A robot's 3.4 kg battery slides in from behind on two rails. Two of your pieces stop it at the right depth and let a thumb screw hold it, without tools. We need 200 a year.

Datum: the pack's back face at y = 0, its underside at z = 0, y rearward. All lies in one plane, x = 0.
- Pack: M4 threads, 9 mm deep, at z = 9 and 18.5.
- Rail: its end face is at y = 12 when the connector is home, with an M4 thread at z = -4.
- Hatch: a thin plastic cover whose outside is at about y = 24, with a 10.6 mm hole in line with the rail's thread. It must carry no load.
- Thumb screw: M4 x 25, with an 8 mm collar under its head.

A fall can pull the pack rearward at 4 g.

The pull is 3.4 x 9.81 x 4 = 133 N, and even one lug could hold it. So the lug's lengths matter more than its strength, and they come from the stop and the hatch.

A block 12 mm wide is screwed to the pack. Below it hangs a 6 mm ear whose front face lies at y = 12. It meets the rail's end and so stops the pack. All 133 N on one ear, 7.5 mm below the block, gives 133 x 7.5 / (12 x 6² / 6) = 14 MPa, so 6061-T6 is ample.

A 10 mm boss runs from the ear through the hatch's hole to y = 29, about 5 mm outside. The thumb screw seats on it and clamps metal to metal, past the plastic. It still reaches 8 mm into the rail.

The pack's two M4 heads are sunk 5 mm, under the hatch. The lug is milled from the block, with rounded ends.

The model, in FreeCAD:

```python
"""Battery lug. Screwed to the back of the pack; the thumb screw clamps its ear to the end of the rail.
Here y counts from the middle of the pack, whose back face lies at y = 42"""

import FreeCAD as App
import Part
from FreeCAD import Vector

CLEAR = {2: 2.4, 2.5: 2.9, 3: 3.4, 4: 4.5, 5: 5.5, 6: 6.6}
HEAD_D = {2: 3.8, 2.5: 4.5, 3: 5.5, 4: 7, 5: 8.5, 6: 10}  # ISO 4762
BOSS_D = 10


def rod(start, end, diameter, at):
    x, z = at
    return Part.makeCylinder(diameter / 2, end - start, Vector(x, start, z), Vector(0, 1, 0))


BATTERY_Y = 60
BATTERY_HALF = 42
RAIL_Y = 66
RAIL_HALF = 48
RAIL_H = 8
HATCH_Y = 131
LUG_SCREWS = [(0, 9), (0, 18.5)]
LUG_GRIP = 13

rail, axis = RAIL_Y + RAIL_HALF - BATTERY_Y, (0, -RAIL_H / 2)

piece = Part.makeBox(12, rail + 6 - BATTERY_HALF, 34, Vector(-6, BATTERY_HALF, -10))
corners = [e for e in piece.Edges if e.BoundBox.YLength > 1]
piece = piece.makeFillet(5.9, corners)
piece = piece.cut(Part.makeBox(12, rail - BATTERY_HALF, 13.5, Vector(-6, BATTERY_HALF, -10)))
piece = piece.fuse(rod(rail, HATCH_Y - BATTERY_Y, BOSS_D, axis)).removeSplitter()

holes = [rod(BATTERY_HALF, HATCH_Y - BATTERY_Y, CLEAR[4], at) for at in [axis, *LUG_SCREWS]]
holes += [rod(BATTERY_HALF + LUG_GRIP, rail + 6, HEAD_D[4] + 0.6, at) for at in LUG_SCREWS]
for hole in holes:
    piece = piece.cut(hole)

result = piece.removeSplitter()
Part.show(result)
```
